The arm of a robot joint bolts to this part, which a gear cup drives from behind and crossed rollers carry. Depths run from the arm's plate inward, in mm.

- Arm: Ø26 spigot, 10 long; eight M10 screws on a 55 circle, which the arm seals against grease; flat plate with an O-ring of 1.5 mm cord.
- Seal: lip on Ø75, housed between depths 1.3 and 7.3.
- Rollers: Ø6 x 5.8, axes at 45°, on an 81 circle at depth 13. Outer ring: Ø82.5 beside them.
- Cup: flat boss at depth 20.5. Eight M8 screws on a 40 circle reach 13 in. They stand 25° to each side of four 5 mm pins on a 35 circle, which reach 10 in and line up with M10 screws.
- A Ø26.015 centring spigot enters 6 from the cup's side.
- 433 N m repeated, 841 N m momentary (7 kN per pin); 280 N m tilt; 22.5 kN static.
- 3,000 a year.

Making the inner raceway and the arm flange one piece saves a hub and a joint. The metal is 100Cr6, turned from bar. It is drilled and tapped soft, then induction hardened only on the raceway and seal land, and ground.

The V groove has 45° flanks. A relief 1.1 mm wide at its bottom gives the grinding wheel room to run out. Between the relief and the M10 threads 3.5 mm of metal remains.

M10 threads are 13 mm deep and blind. The M8 threads run right through; the nearest M10 is 2 mm away. Pin holes are Ø4.99 for 10 mm, then Ø4: the step sets the pin's depth, and the small hole lets air out. These holes open inside the face groove for the arm's O-ring, which seals round them. The M10 screws pass through the plate inside it too, so they need their own seals.

One Ø26 H6 bore takes the cup's centring spigot and the arm's, so both share an axis. A 20° lead-in protects the seal lip.

The model, in build123d:

```python
"""Output ring, built about the Z axis. The arm's plate lies on z = 57 and +Z points to the arm, so a depth in the brief is 57 - z."""

import math
from build123d import *

M8 = (8, 1.25)
M10 = (10, 1.5)
EDGE = 0.5  # chamfer on outer edges and lead-ins
FINE_EDGE = 0.3
BREAK = 0.2  # takes the burr off holes and O-ring grooves in the faces that are handled
QUENCH_R = 0.5  # inside corners of hardened rings
DRILL_POINT = 140
CUP_FLOOR = 33.5  # inner face of the diaphragm
BOSS_T = 3
BOSS_END = CUP_FLOOR + BOSS_T
CENTRE_BORE = 26  # H6, in the cup and the output ring
SEAT_UNDER = 0.01  # comes off the hole, for a press fit
VENT_UNDER = 1  # the hole runs on this much smaller: it lets the air out and a punch in, and its step stops the dowel
CUP_SCREWS = 8
CUP_PCD = 40
CUP_SCREW_SPREAD = 25  # to each side of a dowel, which leaves 2 of metal between their holes
CUP_DOWELS = CUP_SCREWS // 2
CUP_DOWEL_PCD = 35
CUP_DOWEL_D = 5
CUP_DOWEL_SEAT_D = CUP_DOWEL_D - SEAT_UNDER
CUP_DOWEL_DEPTH = 10  # in the output ring; the dowel ends 1 short of the screw heads, which keep it in
SEAM_Z = 44
ROLLER_PCD = 81
ROLLER_D = 6  # picked by grade for a light preload
VEE = ROLLER_D / math.sqrt(2)  # from a roller's centre to the apex of a groove
INNER_LAND_D = 79
ORING_GROOVE_W = 2.1
ORING_GROOVE_DEPTH = 1.15  # squeezes the cord by 23%
SEAL_ID = 75
SEAL_LEAD_L = 1.2  # 20 degree lead-in for the seal's lip
SEAL_LEAD = SEAL_LEAD_L * math.tan(math.radians(20))
OUTPUT_FACE = 57
OUTPUT_SHOULDER = 49
RELIEF_W = 1.1  # run-out for the grinding wheel at the bottom of the V
RELIEF_D = 72
OUTPUT_HOLES = 8  # M10, for the load
OUTPUT_PCD = 55
OUTPUT_TAP_DEPTH, OUTPUT_DRILL_DEPTH = 13, 16
OUTPUT_GROOVE_ID = 67.5  # for the host's O-ring, 1.5 mm cord
OUTPUT_GROOVE_OD = OUTPUT_GROOVE_ID + 2 * ORING_GROOVE_W


def polar(radius, angle):
    return radius * math.cos(math.radians(angle)), radius * math.sin(math.radians(angle))


def circle_angles(count, start=0):
    return [start + 360 * i / count for i in range(count)]


def corners(sketch, *points):
    """The vertices of a section that lie at the given (radius, z) points."""
    return [v for v in sketch.vertices() if any(math.dist((v.X, v.Y), p) < 1e-4 for p in points)]


def groove_section(inner_d, outer_d, face_z, depth):
    """A groove in a face, as (radius, z) corners; a positive depth goes toward +Z."""
    return [(inner_d / 2, face_z), (outer_d / 2, face_z), (outer_d / 2, face_z + depth), (inner_d / 2, face_z + depth)]


def core_d(thread):
    return thread[0] - thread[1]


def drill_circle(z, toward, pcd, angles, d, depth, sink=0.0, far_sink=0.0, tap_drill=None):
    """Holes on a circle, from the face at z toward +Z (1) or -Z (-1).
    sink, far_sink: chamfers at the mouth and at a through hole's far end. tap_drill: (diameter, depth) under a blind thread."""
    section = [(0, 0), (d / 2 + sink, 0), (d / 2, sink)] if sink else [(0, 0), (d / 2, 0)]
    section += [(d / 2, depth - far_sink), (d / 2 + far_sink, depth)] if far_sink else [(d / 2, depth)]
    if tap_drill:
        drill_r, drill_depth = tap_drill[0] / 2, tap_drill[1]
        section += [(drill_r, depth), (drill_r, drill_depth), (0, drill_depth + drill_r / math.tan(math.radians(DRILL_POINT / 2)))]
    else:
        section += [(0, depth)]
    with BuildPart(mode=Mode.PRIVATE) as hole:
        with BuildSketch(Plane.XZ):
            Polygon(*[(r, z + toward * h) for r, h in section][::toward], align=None)
        revolve(axis=Axis.Z)
    with Locations(*[polar(pcd / 2, a) for a in angles]):
        add(hole.part, mode=Mode.SUBTRACT)


CUP_DOWEL_ANGLES = circle_angles(CUP_DOWELS)
CUP_SCREW_ANGLES = [a + side * CUP_SCREW_SPREAD for a in CUP_DOWEL_ANGLES for side in (-1, 1)]
OUTPUT_ANGLES = circle_angles(OUTPUT_HOLES)

land, apex, seal, bore = INNER_LAND_D / 2, ROLLER_PCD / 2 - VEE, SEAL_ID / 2, CENTRE_BORE / 2
with BuildPart() as ring:
    with BuildSketch(Plane.XZ) as section:
        Polygon((bore, BOSS_END), (land, BOSS_END),
                (land, SEAM_Z - land + apex), (apex, SEAM_Z), (land, SEAM_Z + land - apex), (land, OUTPUT_SHOULDER), (seal, OUTPUT_SHOULDER),
                (seal, OUTPUT_FACE - SEAL_LEAD_L), (seal - SEAL_LEAD, OUTPUT_FACE), (bore, OUTPUT_FACE), align=None)
        chamfer(corners(section, (bore, BOSS_END), (bore, OUTPUT_FACE), (land, BOSS_END)), EDGE)
        fillet(corners(section, (seal, OUTPUT_SHOULDER)), QUENCH_R)
        Polygon(*groove_section(RELIEF_D, INNER_LAND_D, SEAM_Z - RELIEF_W / 2, RELIEF_W), align=None, mode=Mode.SUBTRACT)
        Polygon(*groove_section(OUTPUT_GROOVE_ID, OUTPUT_GROOVE_OD, OUTPUT_FACE - ORING_GROOVE_DEPTH, ORING_GROOVE_DEPTH), align=None, mode=Mode.SUBTRACT)
        chamfer(corners(section, (OUTPUT_GROOVE_ID / 2, OUTPUT_FACE), (OUTPUT_GROOVE_OD / 2, OUTPUT_FACE)), BREAK)
    revolve(axis=Axis.Z)
    drill_circle(BOSS_END, 1, CUP_PCD, CUP_SCREW_ANGLES, M8[0], OUTPUT_FACE - BOSS_END, FINE_EDGE, BREAK)
    drill_circle(BOSS_END, 1, CUP_DOWEL_PCD, CUP_DOWEL_ANGLES, CUP_DOWEL_SEAT_D, CUP_DOWEL_DEPTH, FINE_EDGE)
    drill_circle(BOSS_END, 1, CUP_DOWEL_PCD, CUP_DOWEL_ANGLES, CUP_DOWEL_D - VENT_UNDER, OUTPUT_FACE - BOSS_END, far_sink=BREAK)
    drill_circle(OUTPUT_FACE, -1, OUTPUT_PCD, OUTPUT_ANGLES, M10[0], OUTPUT_TAP_DEPTH, FINE_EDGE, tap_drill=(core_d(M10), OUTPUT_DRILL_DEPTH))

result = ring.part
```
